The first joint of a six-axis robot arm is fixed to its mounting plate by this part; 200 a year. All heights are from the plate. The plate has four M10 threads on a 178 mm circle and, midway between two pairs of them, two opposite 6 mm dowels on the same circle, 8 mm proud. Cables come up through a 60 mm hole. The joint's output flange is 137.85 mm across. It must rest 61 mm up, on a ring from 106 mm diameter outward, and has an 8 mm dowel on a 120 mm circle, 8 mm proud. Twelve radial M6 threads go round it at 69 mm height, evenly spaced, and the dowel stands midway between two of them. The 154 mm barrel that turns above it begins at 80 mm. The joint brings up to 430 N m, as torque or as tilt.

Nearly every surface is round, so I turn it from 6061 and mill only the screw pockets and dowel slots. Casting would save metal but needs a pattern for a single plain part.

The base is 212 mm across with a 14 mm flange, and narrows in a cone to a 152 mm neck. The screws lie inside the cone's foot, so four milled pockets make room for their heads and a key. They leave 5.5 mm of wall outside the 144 mm bore. As a ring, that wall sees under 5 MPa from 430 N m.

On top, a 138 mm socket takes the flange, with a 7 mm rim for the countersunk radial screws. It ends at 79 mm, 1 mm below the turning barrel. Of the two base dowels one gets a round hole and the other a radial slot, so they never fight each other. The flange's dowel also gets a slot.

The model, in build123d:

```python
"""Arm foot."""

from types import SimpleNamespace
from build123d import *

HALF_L = 570
ARM_Z = 1156
BOARD_T = 1.6
FOOT_D, FOOT_H, FOOT_T, FOOT_PCD = 212, 79, 14, 178
FOOT_DOWEL_DEEP = 10
JOINT_GAP = 1
WAVE_H = 1.4
TUBE_BEARING_W = 4
RING_H = 3.5
RING_WEB = 2
LOCK_RING_H = 2.5
BRIDGE_GAP = 1.5
SLOT_PLAY, SLOT_SPARE = 0.04, 1  # across and along the radial slot that takes a dowel's free end


def joint_size(**given):
    """The sizes of one joint along its axis: z = 0 is the reducer's seat, +z its output side. Inside sizes."""
    j = SimpleNamespace(**given)
    j.lip = j.out_z - 2
    j.mouth = j.lip + JOINT_GAP
    j.rotor_z = -j.input_z - 1
    j.stack_z = j.rotor_z - 2
    j.web_z = j.stack_z - j.stack - j.coil - 2.5
    j.brake_z = j.web_z - j.bearing[2] - 1
    j.board_z = j.brake_z - j.post
    j.end = j.cap - j.back
    j.room = j.d / 2 - j.wall
    j.cap_seat = j.room + 1.5
    j.tail = j.bearing[0]
    j.race_z = j.brake_z + WAVE_H
    j.bridge_z = j.board_z - BOARD_T - BRIDGE_GAP - TUBE_BEARING_W
    j.ring_seat = j.bridge_z - 0.5
    j.ring_z = j.ring_seat - RING_H
    j.tube_end = j.ring_seat - RING_WEB - LOCK_RING_H
    j.loop = j.board / 2 + 2.5  # where the motor's and the brake's leads pass the drive's rim
    j.ring = j.tube_bearing + 7
    j.floor = j.out_z + j.hub[0]
    return j


BIG = dict(bearing=(25, 37, 7), bore=20, flats=23, tube=17, tube_bearing=23, wall=5, cap=12, round=8, supply_plug=(6, 12))
LARGE = joint_size(d=154, flange=147, flange_t=11, pcd=132, screw=(5, 25), body=115, depth=32.5, out_z=25, out_d=97, out_pcd=72,
                   out_screw=(5, 16), input_z=39.5, input_d=54, input_pcd=45, input_screw=(4, 35), hollow=(36, 44), sleeve=121,
                   stator=(100, 76), rotor_bore=62, stack=25, coil=6, post=25, back=159, socket=138, hub=(17, 7, 106), radial=(12, 6, 16),
                   dowel=(8, 16), dowel_pcd=(84, 120), brake=(80, 20, 70, 25), post_circle=92, board=104,
                   lead=2.6, lead_circle=90, lead_hole=14, motor_plug=(6, 12), **BIG)
CLEAR = {3: 3.4, 4: 4.5, 5: 5.5, 6: 6.6, 8: 9, 10: 11}
UP, DOWN = (Align.CENTER, Align.CENTER, Align.MIN), (Align.CENTER, Align.CENTER, Align.MAX)
HERE = Location()


def frame(origin, z, x):
    return Location(Plane(origin, x_dir=x, z_dir=z))


def right(y, z, x=HALF_L):
    return frame((x, y, z), (1, 0, 0), (0, 1, 0))


def under(x, y, z):
    return frame((x, y, z), (0, 0, -1), (1, 0, 0))


def within(places, inner):
    return [p * q for p in places for q in inner]


def circle(d, n, z, start=0, down=False):
    return [Rot(0, 0, start + 360 * k / n) * (under if down else Pos)(d / 2, 0, z) for k in range(n)]


def radial(j, flush=False):
    """The countersunk screws that hold a link on a joint's output flange. A link's neck is flush with the barrel, or 1 mm in."""
    n, r = j.radial[0], j.d / 2 - (not flush) - 0.4
    return [Rot(0, 0, 360 * (k + 0.5) / n) * right(0, j.out_z + (j.hub[0] + 1) / 2, r) for k in range(n)]


def link_dowel(j):
    """It clocks a link on its flange by a radial slot, and bears the peak torque by itself at under 170 MPa; the radial screws take up its play."""
    return Rot(0, 0, 360 / j.radial[0]) * Pos(j.dowel_pcd[1] / 2, 0, j.floor)


J1 = frame((0, 0, ARM_Z + FOOT_H + LARGE.mouth), (0, 0, -1), (0, -1, 0))
FOOT_SCREWS, FOOT_DOWELS = circle(FOOT_PCD, 4, FOOT_T, 45), circle(FOOT_PCD, 2, 0, 90)


def outline(points, plane=Plane.XY):
    """A closed outline; a point's third number rounds its corner, or chamfers it if negative."""
    with BuildSketch(plane) as sketch:
        turn = sum(a[0] * b[1] - a[1] * b[0] for a, b in zip(points, points[1:] + points[:1]))
        Polygon(*[p[:2] for p in points[::1 if turn > 0 else -1]], align=None)
        for p in points:
            if len(p) > 2 and p[2]:
                corner = sketch.vertices().sort_by_distance((p[0], p[1], 0))[0]
                fillet(corner, p[2]) if p[2] > 0 else chamfer(corner, -p[2])
    return sketch.sketch


def disc(d, z0, z1, mode=Mode.ADD, at=(HERE,)):
    with Locations(*[p * Pos(0, 0, min(z0, z1)) for p in at]):
        Cylinder(d / 2, abs(z1 - z0), align=UP, mode=mode)


def holes(places, d, depth, start=0):
    disc(d, -start, -depth, Mode.SUBTRACT, places)


def countersunk(places, m, depth):
    """Holes for ISO 10642 screws."""
    holes(places, CLEAR[m], depth)
    with Locations(*within(places, [Pos(0, 0, 1)])):
        Cone(m / 2, 1.12 * m + 1, 0.62 * m + 1, align=DOWN, mode=Mode.SUBTRACT)


def pad(places, w, h, r, z0, z1, mode=Mode.ADD):
    """Rectangles with round corners, from z0 to z1 at each place."""
    for p in places:
        with BuildSketch(Plane(p * Pos(0, 0, z0))) as shape:
            if 2 * r == w == h:
                Circle(r)
            elif 2 * r >= min(w, h):
                SlotOverall(max(w, h), min(w, h), rotation=0 if w > h else 90)
            else:
                RectangleRounded(w, h, r)
        extrude(shape.sketch, z1 - z0, mode=mode)


def dowel_slot(place, d, z0, z1):
    """It lies along the place's x, so that it takes up any error in the dowel's distance from the other base dowel, or from the socket's middle."""
    pad([place], d + SLOT_SPARE, d + SLOT_PLAY, (d + SLOT_PLAY) / 2, z0, z1, Mode.SUBTRACT)


def spun(points, mode=Mode.ADD):
    """A turned shape from its half section (radius, z)."""
    revolve(outline(points, Plane.XZ), Axis.Z, mode=mode)


def link_dowel_slot(j, at):
    dowel_slot(at * link_dowel(j), j.dowel[0], 0, j.dowel[1] / 2 + 1)


FOOT_JOINT = Pos(0, 0, -ARM_Z) * J1

j, neck = LARGE, LARGE.d / 2 - 1
floor, bore = FOOT_H + j.mouth - j.floor, j.hub[2] / 2
with BuildPart() as foot:
    spun([(72, 0, -1), (FOOT_D / 2, 0, -1), (FOOT_D / 2, FOOT_T, -1), (FOOT_D / 2 - 4, FOOT_T), (neck, 62), (neck, FOOT_H, -0.5),
          (j.socket / 2, FOOT_H, -0.5), (j.socket / 2, floor), (bore, floor), (bore, floor - 13), (72, floor - 21)])
    pad([p * Pos(14, 0, 0) for p in FOOT_SCREWS], 51, 34, 12, 0, FOOT_H, Mode.SUBTRACT)
    holes(FOOT_SCREWS, CLEAR[10], FOOT_T)
    disc(6 + SLOT_PLAY, 0, FOOT_DOWEL_DEEP, Mode.SUBTRACT, FOOT_DOWELS[:1])
    dowel_slot(FOOT_DOWELS[1], 6, 0, FOOT_DOWEL_DEEP)
    link_dowel_slot(j, FOOT_JOINT)
    countersunk(within([FOOT_JOINT], radial(j)), j.radial[1], 8)

result = foot.part
```
